Please design the beam that joins the front and rear frames on the right side of a spraying drone.

Datum: the beam's middle on its inner face; x to the nose, y up, z outward, in mm.

Inner face:
- End frames, M5 threads: (±184, ±22), (±208, ±22)
- Middle member, M5 threads: (-87.0, -9.8), (-93.8, 19.4)
- Battery guide, 4.2 tapping screws: (-141.8, 18.6), (-133.7, -16.5)
- The guide's M12 ball plunger is set from outside at (-137.8, 1.0)

Outer face, at z = 22, two arm rests with 4.2 tapping screws:
- (-111.8, -17.7), (-108.4, 16.1)
- (111.8, 17.7), (108.4, -16.1)

The hinge forks begin at x = ±223. At full thrust the front arm lifts 368 N, 845 mm ahead of the middle member. Ignore any relief from weight. It is hosed down daily. We need 30,000 a year.

The bending is 368 N x 0.845 m = 311 N m in the upright plane, so the beam should be tall and hollow. The two mounting faces fix its width at 22 mm.

I take a 6061-T6 box section, 72 x 22 mm with 2 mm walls. With its rounded corners its section modulus is about 5,700 mm³, which gives 55 MPa, and about twice that at the edge of the middle member's upper access hole. Both are well below the alloy's yield of about 275 MPa. The beam weighs about 0.4 kg.

It is sawn to 436 mm. That leaves 10 mm beyond the last screws and 5 mm to each fork. A constant section can be bought extruded, and then needs only a saw and a drilling jig. Anodising protects it from the spray.

The frame and guide screws bear on the inner wall alone. They are driven through 10 mm holes in the outer wall, so tightening them does not squeeze the box. A 13 mm hole through both walls reaches the plunger. The rests' screws cut their own thread in 3.3 mm holes in the outer wall.

CAD program (FreeCAD, mm):

```python
"""Right beam."""

import math

import FreeCAD as App
import Part
from FreeCAD import Vector

PAIR = (1, -1)
UP, DOWN = Vector(0, 0, 1), Vector(0, 0, -1)
CLEAR = {2.5: 2.9, 2.9: 3.2, 3: 3.4, 3.5: 3.9, 4: 4.5, 4.2: 4.6, 5: 5.5, 6: 6.6, 8: 8.2}
PILOT = {2.9: 2.3, 3.5: 2.8, 4.2: 3.3}
REAR, FRONT = -1, 1
PIVOT = {REAR: (-230, 576), FRONT: (290, 456)}
HINGE_CANT, SPREAD, FOLD = 5.5, 37, 123
BEAM_H, BEAM_W, BEAM_WALL, BEAM_R, BEAM_LENGTH = 72, 22, 2, 3, 436
BEAM_SCREWS = [(x, y) for x in (184, 208) for y in (-22, 22)]  # at each end, from the beam's middle
ACCESS_D = 10
MIDDLE_Y = -57
MIDDLE_SCREWS = [(MIDDLE_Y, 526), (MIDDLE_Y, 556)]  # u, v
ARM_OFFSET = 18
REST_AT = 150
REST_SCREWS = [(-66, 7), (-35, -7)]  # across the folded tube, and along it
GUIDE_U = -104
GUIDE_V = 548
GUIDE_SCREW = 18
PLUNGER_D = 12


def bar(length, height, width, radius):
    """A bar along x with rounded long edges, centred on the beam's section."""
    corner = Vector(-length / 2, -height / 2, (BEAM_W - width) / 2)
    box = Part.makeBox(length, height, width, corner)
    return box.makeFillet(radius, [e for e in box.Edges if e.BoundBox.XLength > length / 2])


def drilled(solid, holes):
    """Drilled holes, each given as (at, along, d, depth)."""
    tools = [Part.makeCylinder(d / 2, depth + 2, at - along, along) for at, along, d, depth in holes]
    return solid.cut(tools)


def side_place(u, v, turn=0):
    """A place on the right side plane, z outward; turn lifts its forward end."""
    return App.Placement(Vector(u, v, 0), App.Rotation(Vector(0, 0, 1), turn))


BEAM_MIDDLE = [(a + b) / 2 for a, b in zip(PIVOT[REAR], PIVOT[FRONT])]
BEAM_SLOPE = math.degrees(math.atan2(PIVOT[FRONT][1] - PIVOT[REAR][1], PIVOT[FRONT][0] - PIVOT[REAR][0]))
BEAM = side_place(*BEAM_MIDDLE, BEAM_SLOPE)
FOLDED_ANGLE = math.radians(FOLD - SPREAD)
FOLDED_TUBE = REST_AT * math.sin(FOLDED_ANGLE) - ARM_OFFSET * math.cos(FOLDED_ANGLE)  # from the pivot, along the fork
FORKS = [side_place(*PIVOT[REAR], HINGE_CANT), side_place(*PIVOT[FRONT], HINGE_CANT + 180)]
RESTS = [fork * side_place(FOLDED_TUBE, 0, 90) for fork in FORKS]


def beam_holes():
    """Screws bear on the inner wall and are driven through the outer one."""
    holes, back = [], BEAM.inverse()
    frame_screws = [Vector(end * x, y, 0) for end in (REAR, FRONT) for x, y in BEAM_SCREWS]
    frame_screws += [back.multVec(Vector(u, v, 0)) for u, v in MIDDLE_SCREWS]
    guide_screws = [back.multVec(Vector(GUIDE_U, GUIDE_V + s * GUIDE_SCREW, 0)) for s in PAIR]
    for points, d in ((frame_screws, CLEAR[5]), (guide_screws, CLEAR[4.2])):
        for p in points:
            holes += [(Vector(p.x, p.y, BEAM_W), DOWN, ACCESS_D, BEAM_WALL), (Vector(p.x, p.y, 0), UP, d, BEAM_WALL)]
    holes.append((back.multVec(Vector(GUIDE_U, GUIDE_V, BEAM_W)), DOWN, PLUNGER_D + 1, BEAM_W))
    for rest in RESTS:
        for x, y in REST_SCREWS:
            holes.append(((back * rest).multVec(Vector(x, y, BEAM_W)), DOWN, PILOT[4.2], BEAM_WALL))
    return holes


part = bar(BEAM_LENGTH, BEAM_H, BEAM_W, BEAM_R)
part = part.cut(bar(BEAM_LENGTH + 2, BEAM_H - 2 * BEAM_WALL, BEAM_W - 2 * BEAM_WALL, BEAM_R - BEAM_WALL))
part = drilled(part, beam_holes())

result = part
Part.show(result)
```
